Design the cap of a push key for a car's climate panel. The origin is the key's centre; z counts from the housing's face, positive to the front.

The cap shows through a trim opening of 25.7 × 12.7 mm whose face is at z 7. It sits on a hollow slider whose top edge is at z 6.2. The slider's well, 20.4 × 3.55 mm at the top, is centred at y 1.225 and narrows by 0.5° a side. On each short wall, 11 mm down, is a barb 1.1 mm wide that reaches in 0.5 mm; its catch slopes by 0.25 mm.

A light pipe with a head of 6.5 × 2.2 mm must show at (-7.9, -2.9), up to z 7.7. Its 0.5 mm shoulder needs a stop at z 6.2. The symbol is lit from the well.

The key travels 1.7 mm, then must land on a housing pad 8 mm wide at z 0.3, running across the key's full height. The pad takes up to 100 N. There must be no play between cap and slider. Three a panel: 900,000 a year.

The lit symbol decides the material: translucent PC, injection moulded, painted, with the symbol lasered through the paint.

The cap is 24.9 × 11.9 mm, which leaves 0.4 mm to the trim all round. Its top is 1.8 mm thick and gently crowned. The 1.1 mm skirt ends at z 2.0, so it meets the pad after 1.7 mm. Two skirt walls land there, and 100 N gives 100 / (2 × 8 × 1.1) = 5.7 MPa.

Two legs, 1.3 mm thick and 12.6 mm long, go down the slider's well. They are 0.03 mm oversize on each side and so wedge without play. A window in each takes the barb, whose slope draws the cap home. Going in, a leg bends 0.53 mm, a strain of about 1.5 × 1.3 × 0.53 / 11.2² = 0.8 %, which PC bears.

The pipe's window is 6.6 × 2.3 mm. The cap's underside beside it stops the pipe's shoulder.

The part in FreeCAD (millimetres):

```python
"""Top key left."""

import math

import FreeCAD as App
import Part
from FreeCAD import Vector

FINE = 0.5  # degrees: draft on the cap's walls and the legs
PLAY, GRIP = 0.2, 0.03  # across a running fit, and the crush on each side of a tight one
FACE, CAP_T, SKIRT, CROWN_R, TRAVEL = 8, 1.8, 1.1, 80, 1.7
TOP_W = 24.9
TOP_H = 11.9
WINDOW, WINDOW_X, TOP_WINDOW_Y = (6.5, 2.2), 7.9, -2.9
KEY_WELL = (22.2, 8)
WELL_T = 0.9
NOTCH_Y = -1.35
CELL_Y = 2.8
STOP_H = 0.3
CATCH = 11
BARB_W = 1.1
DROP = 0.25
EYE_H = 1.9
LEG_T = 1.3

UNDER = FACE - CAP_T
SKIRT_Z = STOP_H + TRAVEL
KEY_LEGS, LEG_Y = (KEY_WELL[0] - 2 * WELL_T, KEY_WELL[1] / 2 - NOTCH_Y - 2 * WELL_T), (KEY_WELL[1] / 2 + NOTCH_Y) / 2
WELL_Y = TOP_WINDOW_Y + CELL_Y


def eye_level(catch):
    """The middle of a latch window whose lower edge presses on a sloping catch."""
    return catch - DROP + GRIP + EYE_H / 2


def outline(length, width, z, corner=0):
    """A centred rectangle at height z, with rounded corners if asked."""
    x, y = length / 2 - corner, width / 2 - corner
    centres = [Vector(x, y, z), Vector(-x, y, z), Vector(-x, -y, z), Vector(x, -y, z)]
    if not corner:
        return Part.makePolygon(centres + centres[:1])
    arcs = [
        Part.makeCircle(corner, centre, Vector(0, 0, 1), 90 * i, 90 * (i + 1))
        for i, centre in enumerate(centres)
    ]
    edges = []
    for arc, following in zip(arcs, arcs[1:] + arcs[:1]):
        edges += [arc, Part.makeLine(arc.Vertexes[-1].Point, following.Vertexes[0].Point)]
    return Part.Wire(edges)


def drafted(length, width, root, tip, corner=0):
    """A centred block that narrows from root to tip by the draft angle."""
    inset = abs(tip - root) * math.tan(math.radians(FINE))
    start = outline(length, width, root, corner)
    end = outline(length - 2 * inset, width - 2 * inset, tip, corner - inset if corner else 0)
    return Part.makeLoft([start, end], True, True)


def shell(low, face, edge=0.7):
    """A crowned cap, hollow from below."""
    crown = Part.makeCylinder(CROWN_R, 80)
    crown.Placement = App.Placement(Vector(-40, 0, face - CROWN_R), App.Rotation(Vector(0, 1, 0), 90))
    hollow = drafted(TOP_W - 2 * SKIRT, TOP_H - 2 * SKIRT, low, face - CAP_T)
    cap = drafted(TOP_W, TOP_H, low, face + 1, corner=1).common(crown)
    top = max(cap.Faces, key=lambda f: f.CenterOfMass.z)
    return cap.makeFillet(edge, top.Edges).cut(hollow)


def legs(size, root, catch):
    """Two latch legs that wedge into a well of that size, each with a window for a barb."""
    span, width = (side + 2 * GRIP for side in size)
    eye_w = BARB_W + PLAY
    eyes = Part.makeBox(2 * span, eye_w, EYE_H, Vector(-span, -eye_w / 2, eye_level(catch) - EYE_H / 2))
    leg = drafted(LEG_T, width, root, catch - 1.6)
    x = (span - LEG_T) / 2
    pair = leg.translated(Vector(-x, 0, 0)).fuse(leg.translated(Vector(x, 0, 0)))
    return pair.cut(eyes)


window = Part.makeBox(
    WINDOW[0] + 0.1,
    WINDOW[1] + 0.1,
    CAP_T,
    Vector(-WINDOW_X - (WINDOW[0] + 0.1) / 2, TOP_WINDOW_Y - (WINDOW[1] + 0.1) / 2, UNDER),
)

result = (
    shell(SKIRT_Z, FACE)
    .fuse(legs(KEY_LEGS, UNDER, UNDER - CATCH).translated(Vector(0, WELL_Y + LEG_Y, 0)))
    .cut(window)
    .removeSplitter()
)
Part.show(result)
```
